A glass door that swings up is balanced by two gas springs that pull. This part anchors a spring's lower end to the door's outer face.

Datum: the seat on the glass, which is a 1 mm fibre pad of 35 x 50; the 35 side runs along the spring.
- Two M5 screws come through the glass, 30 apart across the spring and 8 off the pad's centre, on the side away from the spring's other end. They enter 9.
- The spring's eye turns on a shoulder screw with an M6 thread 11 long, parallel to the glass, 10 above the seat, over the pad's centre. It leaves from the left end on one side of the door and from the right end on the other.
- Pull: 400 N, within 9° of the glass.
- Outer side of a clean chamber, wiped with alcohol.
- Twenty a year.

The glass wants a broad foot, and the pin wants a deep thread. A block of stainless 304 gives both: 35 x 50 to match the pad, 20 high, sawn from bar, drilled and tapped.

The pull acts 10 mm above the seat and tips the block about its edge nearest the spring. The screws sit 8 mm off centre, 25.5 mm from that edge, so together they see 400 x 10 / 25.5 = 157 N when the pull is parallel to the glass. At 9° it also lifts with 63 N, and they see (395 x 10 + 63 x 17.5) / 25.5 = 198 N. On the centre line that would be 289 N.

The offset also keeps the threads apart. The M5 holes are 12 deep and would otherwise run into the M6 holes; now 2.5 mm of metal stands between them.

Both ends have an M6 thread 15 deep, so the same block serves the left and the right spring.

The model, in build123d:

```python
"""Lower strut post, drawn upside down: z = 0 is the door's inner face, the seat on the pad lies at z = -9, and the block runs down from it to z = -29. x points toward the spring's other end."""

from build123d import *

DOOR_GLASS = 8
GLASS_HINGE_OUT = 21
STRUT_OUT = GLASS_HINGE_OUT - 2  # past centre, so that the springs hold the door shut
GLASS_PAD = (35, 50, 1)
GLASS_SCREWS = (8, 30)


def grid(xs, ys):
    return [(x, y) for x in xs for y in ys]


def row(pitch, count, middle=0):
    return [middle + pitch * (k - (count - 1) / 2) for k in range(count)]


def level(z):
    return Plane.XY.offset(z)


def holes(points, d, depth=None, on=Plane.XY):
    """Holes in the part being built, from the face that lies in the plane; right through without a depth."""
    with Locations(on), Locations(*points):
        Hole(d / 2, depth)


def block(x0, x1, y0, y1, z0, z1, mode=Mode.ADD):
    with Locations((x0, y0, z0)):
        Box(x1 - x0, y1 - y0, z1 - z0, align=Align.MIN, mode=mode)


STRUT_POST_WIDTH = GLASS_PAD[1]


def pad_screws(side, x=0, y=0):
    """Those of a foot at (x, y), which lie off its middle to that side."""
    return grid([x + side * GLASS_SCREWS[0]], row(GLASS_SCREWS[1], 2, y))


glass = -DOOR_GLASS
side = -1

seat = glass - GLASS_PAD[2]
with BuildPart() as post:
    block(*row(GLASS_PAD[0], 2), *row(STRUT_POST_WIDTH, 2), -STRUT_OUT - 10, seat)
    holes(pad_screws(side), 5, 12, level(seat))
    for end in row(STRUT_POST_WIDTH, 2):
        holes([(0, -STRUT_OUT)], 6, 15, Plane.XZ.offset(end))

result = post.part
```
